Two crossbars under a conveyor's rails carry its drive unit. They face each other and should be the same piece.

From the bed's centreline, a 3/8 in bolt holds the bar under each rail at 373.75 mm. On the same line, two 1/2-13 jack bolts carry the drive at 49.05 and 252.25 mm, both toward the chain side. They turn in 20.6 mm square nuts welded on top; 26.2 mm lock nuts sit below. The rails' outer edges are at 398 mm.

The drive's base plate hangs 40 mm below the rails, rises up to 7 mm and reaches 22 mm beyond the bolt line.

One bar's outer face carries the motor cable on five 1/4-20 clip screws, 36 mm below the rails, every 125 mm from 290 mm on the idle side.

In a jam the outer jack bolt pushes up with 2,400 N. Indoors, 240 a year.

A rolled angle gives a flat leg for the bolts and an upright leg for stiffness without any folding. I take 50.8 x 6.35 mm in S235, sawn to 787.4 mm so it ends just inside the rails' outer edges. The ends are mitred at 45 degrees.

The jam load is the worst. With 2,400 N at 121.5 mm from one rail bolt and 626 mm from the other, the moment is 2,400 x 121.5 x 626 / 747.5 = 244 N m. Through the jack hole the angle has 3,840 mm³, so it sees 64 MPa.

The bolt line is 31.75 mm from the heel. The hanging leg, on the side away from the drive, then clears the base plate by 3.4 mm, and the lock nuts have room to turn.

Four 14.3 mm jack holes, two on each side of the centreline, let one piece serve either end. The clip holes are tapped into the hanging leg.

The model, in FreeCAD:

```python
"""Drive hanger. The heel runs along x; one leg lies under the rails toward +y, the other hangs down.

As drawn, +x is the chain side. The bar that carries the cable is fitted turned half round,
so each clip hole is drawn at minus its x on the conveyor.
"""

import FreeCAD as App
import Part
from FreeCAD import Vector

INCH = 25.4
SIDES = (1, -1)  # drive side, idle side
PY = Vector(0, 1, 0)
BETWEEN_RAILS = 27.5 * INCH
WEB_X = BETWEEN_RAILS / 2
RAIL_FLANGE = 49
FLANGE_GAUGE = RAIL_FLANGE / 2  # back of the web to the bolt line
BOLT_X = WEB_X + FLANGE_GAUGE
BOLT_HOLE = 11.1
SCREW_D = INCH / 4
JACK_HOLE = 14.3
REDUCER_X = WEB_X - 143
HANGER_LEG, HANGER_WALL, HANGER_GAUGE = 2 * INCH, INCH / 4, 1.25 * INCH
HANGER_L = 31 * INCH
JACK_X, JACK_SPREAD = REDUCER_X + 46, 8 * INCH
JACK_XS = (JACK_X, JACK_X - JACK_SPREAD)
CLIPS = 5
FIRST_CLIP_X = -290
CLIP_PITCH = 125
CLIP_DROP = 36
CLIP_XS = [FIRST_CLIP_X + i * CLIP_PITCH for i in range(CLIPS)]


def prism(points, direction):
    """The closed outline through points, extruded along direction."""
    return Part.Face(Part.makePolygon(points + points[:1])).extrude(direction)


def angle_section(leg, wall, x):
    """The heel is at the origin of the YZ plane at x; the legs run to +y and -z."""
    outline = [(0, 0), (leg, 0), (leg, -wall), (wall, -wall), (wall, -leg), (0, -leg)]
    return [Vector(x, y, z) for y, z in outline]


def leg_hole(x, diameter):
    """A hole down through the leg under the rails, on its gauge line."""
    return Part.makeCylinder(diameter / 2, 3 * HANGER_WALL, Vector(x, HANGER_GAUGE, -2 * HANGER_WALL))


hanger = prism(angle_section(HANGER_LEG, HANGER_WALL, -HANGER_L / 2), Vector(HANGER_L, 0, 0))

# ends mitred at 45 degrees
mitre = prism(
    [
        Vector(-HANGER_L / 2, -HANGER_LEG, 0),
        Vector(0, -HANGER_LEG, -HANGER_L / 2),
        Vector(HANGER_L / 2, -HANGER_LEG, 0),
    ],
    PY * (2 * HANGER_LEG),
)
hanger = hanger.common(mitre)

holes = [leg_hole(side * BOLT_X, BOLT_HOLE) for side in SIDES]
holes += [leg_hole(side * x, JACK_HOLE) for side in SIDES for x in JACK_XS]  # one piece serves both ends of the drive
holes += [
    Part.makeCylinder(SCREW_D / 2, HANGER_WALL, Vector(-x, 0, -CLIP_DROP), PY)  # tapped 1/4-20
    for x in CLIP_XS
]

result = hanger.cut(holes).removeSplitter()
Part.show(result)
```
